Between cabin and wheel of a small pod stands an upright wall, one each side, 20 a year. It bears on the outer face of an axle plate that spans y = ±100 and z = 140 to 312 (from the ground under the axle) and has M5 threads at y = ±86, z = 200 and 290; a sensor and nuts on that plate, within y = ±55 and up to z = 306.4, must stay free. Its outer edge carries a welded arch of 4.76 mm aluminium, 250 mm in outside radius about z = 234, on which a boarding rider puts 1,000 N, 53 mm outboard of the plate; its feet end at the floor, z = 183.4, and a cabin cover screws to it with M5 at y = ±150, z = 335.4.

The rider's foot sets the thickness. Its 1,000 N acts 50.6 mm from the middle of the sheet, so the wall must bring 51 N m down to the plate. At the upper screws, with the opening and holes taken off, 332 mm of width is left. In 4.76 mm sheet that gives about 40 MPa on average.

I use 5052-H32, laser cut, because it welds to the arch of the same thickness without one side melting first. The outline follows the arch's outside, so the weld runs along a flush edge.

A notch 144 mm wide, up to z = 309, clears the sensor by 2.6 mm, and the plate behind closes it. Its 20 mm corners spread the stress where the wall bends. Four 5.5 mm holes take the plate's screws, and the cover's two holes are tapped in the sheet. The wall is symmetrical, so one cut piece fits either side.

The model, in CadQuery:

```python
"""Housing wall. Its y is up; the axle plate closes the notch."""

import cadquery as cq

CLEARANCE = {3: 3.4, 4: 4.5, 5: 5.5, 6: 6.6, 8: 9, 10: 11}
AXLE_Z = 230
HOUSING_SCREWS = [(x, y) for x in (-30, 60) for y in (-86, 86)]
CASTOR_H = 128
CASTOR_PAD_T = 3
BASE_TUBE = (38.1, 3.175)
BEAM_T = 9.53
FLOOR_T = 4.76
RAIL_BOTTOM = CASTOR_H + CASTOR_PAD_T + BEAM_T
RAIL_TOP = RAIL_BOTTOM + BASE_TUBE[0]
FLOOR_Z = RAIL_TOP + FLOOR_T
HOUSING_Z = 234
HOUSING_R = 250
HOUSING_NOTCH = (144, 309)
HOUSING_WALL_T = 4.76
SIDE_COVER_SCREWS = (150, 152)


def arch(radius, centre_y, centre_z, foot_z):
    """Side view (y, z) of a wheel arch: a half circle on two legs."""
    return (
        cq.Workplane("XY")
        .moveTo(centre_y - radius, foot_z)
        .lineTo(centre_y + radius, foot_z)
        .lineTo(centre_y + radius, centre_z)
        .threePointArc((centre_y, centre_z + radius), (centre_y - radius, centre_z))
        .close()
    )


def both(value):
    return -value, value


SIDE_COVER_THREADS = [(y, FLOOR_Z + SIDE_COVER_SCREWS[1]) for y in both(SIDE_COVER_SCREWS[0])]

notch = (
    cq.Workplane("XY")
    .box(HOUSING_NOTCH[0], 200, HOUSING_WALL_T, centered=(True, True, False))
    .edges("|Z")
    .fillet(20)
    .translate((0, HOUSING_NOTCH[1] - 100, 0))
)

wall = arch(HOUSING_R, 0, HOUSING_Z, FLOOR_Z).extrude(HOUSING_WALL_T).cut(notch)
for places, d in (([(y, AXLE_Z + x) for x, y in HOUSING_SCREWS], CLEARANCE[5]), (SIDE_COVER_THREADS, 5)):
    holes = cq.Workplane("XY").pushPoints(places).circle(d / 2).extrude(HOUSING_WALL_T)
    wall = wall.cut(holes)

result = wall
```
